The outrunner motor of a spraying drone needs its shaft. Heights count upward from the underside of the lower bearing.

Two ball bearings carry it: a 6001 (12 × 28 × 8) from 0 to 8 mm and a 6901 (12 × 24 × 6) from 35 to 41 mm, with a loose spacer between them. The cast aluminium bell has a 12 mm bore from 41 to 56 mm and must never come off. The propeller's hub lies on top of the bell and is centred by its own 16.1 mm hole; above the bell, 2.7 mm are free inside that hole. Below the lower bearing there are 4 mm of room.

The rotor pulls upward with 140 N at up to 4,400 rpm. Magnets and propeller are both fixed to the bell, so the shaft carries no drive torque. The shaft goes in from above, and must come out again when bearings are changed. It works in wet, chemical-laden air. Four per drone, 8,000 a year.

Lift tries to pull the bell off the top, so the shaft is shaped like a bolt. A head, 16 mm across and 2.5 mm high, lies on the bell. At the bottom a circlip in an 11.5 mm groove bears on the lower bearing's inner ring. The 140 N then pass through solid shoulders, even if the press fit in the bell should slip. Even at the groove, over 104 mm², that is little more than 1 MPa.

The head also centres the propeller's hub in its 16.1 mm hole, so one piece lines up bearings, bell and propeller.

There are two diameters. The bearing seats are 12.005 mm, a light press. From 43 to 54.5 mm the shaft is 12.04 mm, tight in the aluminium bell. The larger part never has to pass a bearing, since the shaft enters from above.

Stainless 420 resists the wet and can still be hardened, here to 48 HRC, so bearings can be changed without scoring it. It is turned from bar, hardened, and then ground on its seats. In a plain corner under the head, the grinding wheel would leave a radius of some 0.2 mm, and the head would ride on it, up to 0.2 mm off the bell, instead of lying flat. So the wheel runs out into a relief groove right under the head, 1.5 mm wide and 0.2 mm deep. The groove's own corner, turned to a radius of 0.1 mm, stays clear of the bell.

The model, in build123d:

```python
"""Rotor shaft, head up. The underside of the lower bearing, from which the brief counts, lies at z = 27."""

import math
from functools import cache
from build123d import *

BEARING_PRESS = 0.01  # the shaft's bearing seats lie half of this over size
SHAFT_D = 12
LOWER_BEARING_Z = 27
UPPER_BEARING_Z = 62
HUB_Z = 83
ADD = Mode.ADD


def outline(points, r=0):
    """A closed wire through corners (x, y) or (x, y, radius)."""
    flat, corners = [Vector(*p[:2]) for p in points], []
    for k, p in enumerate(flat):
        radius = points[k][2] if len(points[k]) > 2 else r
        a, b = (flat[k - 1] - p).normalized(), (flat[(k + 1) % len(flat)] - p).normalized()
        half = math.acos(a.dot(b)) / 2
        corners.append([p + a * radius / math.tan(half), p + (a + b).normalized() * radius * (1 / math.sin(half) - 1), p + b * radius / math.tan(half)] if radius else [p])
    edges = []
    for here, following in zip(corners, corners[1:] + corners[:1]):
        if len(here) > 1:
            edges.append(Edge.make_three_point_arc(*here))
        edges.append(Edge.make_line(here[-1], following[0]))
    return Wire(edges)


def turned(profile, axis=Axis.Z, mode=ADD):
    """Corners (radius, length along the axis) revolved."""
    across = Vector(0, 1, 0) if abs(axis.direction.X) > 0.9 else Vector(1, 0, 0)
    plane = Plane(axis.position, x_dir=across, z_dir=across.cross(axis.direction))
    return add(Solid.revolve(Face(plane * outline(profile)), 360, axis), mode=mode)


BELL_NOSE_Z = UPPER_BEARING_Z + 6
SHAFT_END, SHAFT_HEAD, SHAFT_GROOVE, SHAFT_PRESS = LOWER_BEARING_Z - 2.6, (16, 2.5), (11.5, 1.1), 0.04
SHAFT_SEAT = SHAFT_D + BEARING_PRESS / 2
SHAFT_RELIEF = (1.5, 0.2)  # width and depth of the groove under the head, where the grinding wheel runs out; its corner has a radius of 0.1


@cache
def make_rotor_shaft():
    r, tight, root, groove = SHAFT_SEAT / 2, (SHAFT_D + SHAFT_PRESS) / 2, SHAFT_GROOVE[0] / 2, (LOWER_BEARING_Z - SHAFT_GROOVE[1], LOWER_BEARING_Z)
    with BuildPart() as shaft:
        turned([(0, SHAFT_END), (r - 0.4, SHAFT_END), (r, SHAFT_END + 0.4), (r, groove[0]), (root, groove[0]), (root, groove[1]), (r, groove[1]), (r, BELL_NOSE_Z + 1), (tight, BELL_NOSE_Z + 2),
                (tight, HUB_Z - SHAFT_RELIEF[0]), (tight - SHAFT_RELIEF[1], HUB_Z - SHAFT_RELIEF[0]), (tight - SHAFT_RELIEF[1], HUB_Z), (SHAFT_HEAD[0] / 2, HUB_Z), (SHAFT_HEAD[0] / 2, HUB_Z + SHAFT_HEAD[1]), (0, HUB_Z + SHAFT_HEAD[1])])
    return shaft.part


result = make_rotor_shaft()
```
